Seal the joint between a suction duct and the blower of a robot vacuum. The blower's flat top has an inlet eye of 24 mm. Above it, 1.3 mm away, lies the duct's level land, 32.6 mm across, with a 24 mm hole on the same axis. The blower floats on rubber and may shift sideways by up to 0.8 mm, and its vibration should not reach the duct. Suction is up to 3 kPa. The air is filtered, dry and at most warm. The seal goes onto the blower before the duct is lowered over it, and nobody can reach it afterwards. 100,000 a year.

Only a very soft seal can close this gap and still let the blower float. I use a ring of self-adhesive foam sheet, cut on a steel-rule die. A moulded rubber ring would need its own mould and would pass on more of the vibration.

The sheet is 2 mm thick and is squeezed to 1.3 mm, about a third. That takes up the tolerance of duct and rubber mounts together. The hole is 24 mm, the size of the eye, so nothing narrows the air's path. The outside is 32 mm, so the ring is 4 mm wide and lies within the duct's land. If the blower shifts by 0.8 mm, at least 3.2 mm of the width still seals.

The adhesive side goes onto the blower, which holds the ring in place while the duct comes down.

The model, in OpenSCAD:

```openscad
// Fan gasket.

$fn = 96;

FAN_EYE = 24;

eps = 0.01;

module disc(d, z0, z1, bore = 0) {
    translate([0, 0, z0])
        difference() {
            cylinder(d = d, h = z1 - z0);
            if (bore > 0)
                translate([0, 0, -eps])
                    cylinder(d = bore, h = z1 - z0 + 2 * eps);
        }
}

disc(FAN_EYE + 8, 0, 2, FAN_EYE);
```
